A remote controlled slope mower carries its batteries and electronics across the rear of its body, between two side walls 592 mm apart, and this part forms the top, front and floor of that enclosure. Taking the front face as x 0 and the underside as z 0, the top lies at z 229, and a flat 1.5 mm rear cover with an 18 × 3 mm foam seal closes it on a plane whose outer face leans from x 117 at the top to x 132 at the floor. At each side wall the foam seats on a separate 24 mm wide upright, welded to the wall 3.5 mm inside that face. The enclosure's front carries a control board, a breaker, a contactor, an earth bolt and a loom clip, its floor two fuse blocks, and its top a rating plate. It holds two 6 kg batteries, each 77 × 181 × 167 mm, cools two motor controllers through its front, and passes looms through 30 mm grommets at z 188, 274 mm either side of the middle, and a 20 mm gland at z 42, 277 mm to the left; 500 a year must stand rain, dust and 45 degree banks.

Rain is the main enemy, so top, front and floor are one sheet with no seam between them. It is 2 mm DC01, laser cut and folded four times: lip, top, front, floor, lip. The side walls close the ends when it is welded in.

Each lip is 24 mm deep, wide enough for the 18 mm foam. The lips lie 3.5 mm inside the cover's outer face: 1.5 mm of cover and 2 mm of foam, squeezed from 3.

The controllers' heat goes into the plain steel front wall, which also has holes for their standoffs, for studs, and for the grommets and gland. Two 5.5 mm holes near the floor's ends drain any water that gets in. The batteries weigh 118 N together and stand on the floor close to the front bend, where it is stiffest. Powder coat follows, with the contact points masked.

The part in CadQuery (millimetres):

```python
"""Box. Top, front wall and floor of the electrical box, with a lip at the top and at the floor for the cover's gasket.

Drawn in its place on the machine: x runs to the rear, y to the right and z up; the front face lies at x 305 and the underside at z 316.
"""

import math
import cadquery as cq

SIDES = (-1, 1)  # left, right
COVER_T = 1.5
THIN = 2
PLATE = 4
CLEAR = {3: 3.4, 4: 4.5, 5: 5.5, 6: 6.6, 8: 9, 10: 11, 12: 13}  # clearance holes
STUD_SEAT = 5
STANDOFF_D = {3: 4.2, 5: 7.1}
HALF = 300
INNER = HALF - PLATE
TOP_Z = 545
BOX_X, BOX_BOTTOM, REAR_X, RAKE, LIP = 305, 316, 422, 3.75, 24
REAR = cq.Plane((REAR_X, 0, TOP_Z), (0, 1, 0), (math.cos(math.radians(RAKE)), 0, math.sin(math.radians(RAKE))))
BACK_H = (TOP_Z - BOX_BOTTOM) / math.cos(math.radians(RAKE))
GASKET_GAP = 2
SCREW_INSET = 15
LIP_INSET = COVER_T + GASKET_GAP
LIP_SCREWS = [(y, v) for v in (-SCREW_INSET, SCREW_INSET - BACK_H) for y in (-240, -80, 80, 240)]
GROMMET_Y, GROMMET_Z, GROMMET_HOLE = 274, 504, 30
EARTH_AT = (247, 493)
GLAND_AT = (-277, 358)
GLAND_D = 20
RATING_AT = (366, -170)
RATING_SIZE = (60, 92)
BATTERY_SIZE = (77, 181, 167)
BATTERY_LEFT = 12
PAD_GAP = 4
BATTERY_Y = (BATTERY_LEFT, BATTERY_LEFT + BATTERY_SIZE[1] + PAD_GAP)
FLOOR_Z, WALL_X = BOX_BOTTOM + THIN, BOX_X + THIN
BATTERY_TOP, BATTERY_BACK = FLOOR_Z + BATTERY_SIZE[2], WALL_X + BATTERY_SIZE[0]
STRAP_X, STRAP_Z = BATTERY_BACK + PAD_GAP, BATTERY_TOP + PAD_GAP
STRAP_WALL_Z, STRAP_FOOT_X = STRAP_Z + 15, STRAP_X + 15
BOARD_INSET = 4.5
TRACK_BOARD, TRACK_BOARDS_AT = (86, 116, (-35, 53.5)), [(-219, 381), (-129, 381)]  # width, height, and rows of screws that a driver reaches past the lips
CONTROL_BOARD, CONTROL_BOARD_AT = (130, 90, (-40.5, 27)), (-152, 488)
BREAKER_AT = (-46, 514)
CONTACTOR_AT = (100, 514)
UNIT_PITCH = 60
FUSES_AT = [(394, -129), (394, -209)]
DRAIN_Y = 270
CLIP_SCREW = 14
WALL_CLIP_AT = (-140, 342)


def raked(z, inset=0):
    """The point at height z on the raked back of the box, or so far inside it."""
    return REAR_X + (TOP_Z - z) * math.tan(math.radians(RAKE)) - inset / math.cos(math.radians(RAKE)), z


def board_holes(size, centre=(0, 0)):
    return [(centre[0] + side * (size[0] / 2 - BOARD_INSET), centre[1] + row) for side in SIDES for row in size[2]]


STANDOFF_HOLES = [*(hole for centre in TRACK_BOARDS_AT for hole in board_holes(TRACK_BOARD, centre)), *board_holes(CONTROL_BOARD, CONTROL_BOARD_AT)]
WALL_STUDS = [*((y + side * UNIT_PITCH / 2, z) for y, z in (BREAKER_AT, CONTACTOR_AT) for side in SIDES), *((y, STRAP_WALL_Z) for y in BATTERY_Y)]
CLIP_STUD = (WALL_CLIP_AT[0], WALL_CLIP_AT[1] + CLIP_SCREW)
FUSE_BOLTS = [(x, y + side * UNIT_PITCH / 2) for x, y in FUSES_AT for side in SIDES]

# bent sheet, closed all round
box = (
    cq.Workplane("XZ", origin=(0, INNER, 0))
    .polyline([raked(TOP_Z, LIP_INSET), (BOX_X, TOP_Z), (BOX_X, BOX_BOTTOM), raked(BOX_BOTTOM, LIP_INSET)])
    .close()
    .extrude(2 * INNER)
    .edges("|Y")
    .fillet(2 * THIN)
    .faces("<Y or >Y")
    .shell(-THIN)
)

# opening between the lips
back_x, back_z = raked((TOP_Z + BOX_BOTTOM) / 2, LIP_INSET)
opening = (
    cq.Workplane(cq.Plane((back_x, 0, back_z), (0, 1, 0), REAR.zDir))
    .rect(2 * INNER + 2, BACK_H - 2 * LIP / math.cos(math.radians(RAKE)))
    .extrude(-THIN)
)
box = box.cut(opening)

# front wall
box = (
    box.copyWorkplane(cq.Workplane("YZ", origin=(BOX_X, 0, 0)))
    .pushPoints([(side * GROMMET_Y, GROMMET_Z) for side in SIDES])
    .circle(GROMMET_HOLE / 2)
    .cutBlind(THIN)
    .pushPoints([GLAND_AT])
    .circle(GLAND_D / 2 + 0.1)
    .cutBlind(THIN)
    .pushPoints(STANDOFF_HOLES)
    .circle(STANDOFF_D[3] / 2)
    .cutBlind(THIN)
    .pushPoints([*WALL_STUDS, CLIP_STUD])
    .circle(STUD_SEAT / 2)
    .cutBlind(THIN)
    .pushPoints([EARTH_AT])
    .circle(CLEAR[6] / 2)
    .cutBlind(THIN)
)

# floor: bolts and two drains
box = (
    box.copyWorkplane(cq.Workplane("XY", origin=(0, 0, BOX_BOTTOM)))
    .pushPoints([*((STRAP_FOOT_X, y) for y in BATTERY_Y), *FUSE_BOLTS, *((STRAP_FOOT_X, side * DRAIN_Y) for side in SIDES)])
    .circle(CLEAR[5] / 2)
    .cutBlind(THIN)
)

# rivets of the rating plate
box = (
    box.copyWorkplane(cq.Workplane("XY", origin=(*RATING_AT, TOP_Z)))
    .rarray(RATING_SIZE[0] - 10, RATING_SIZE[1] - 10, 2, 2)
    .circle(1.55)
    .cutBlind(-THIN)
)

# cover screws in the lips
box = (
    box.copyWorkplane(cq.Workplane(REAR).workplane(offset=-LIP_INSET))
    .pushPoints(LIP_SCREWS)
    .circle(STANDOFF_D[5] / 2)
    .cutBlind(-THIN)
)

result = box
```
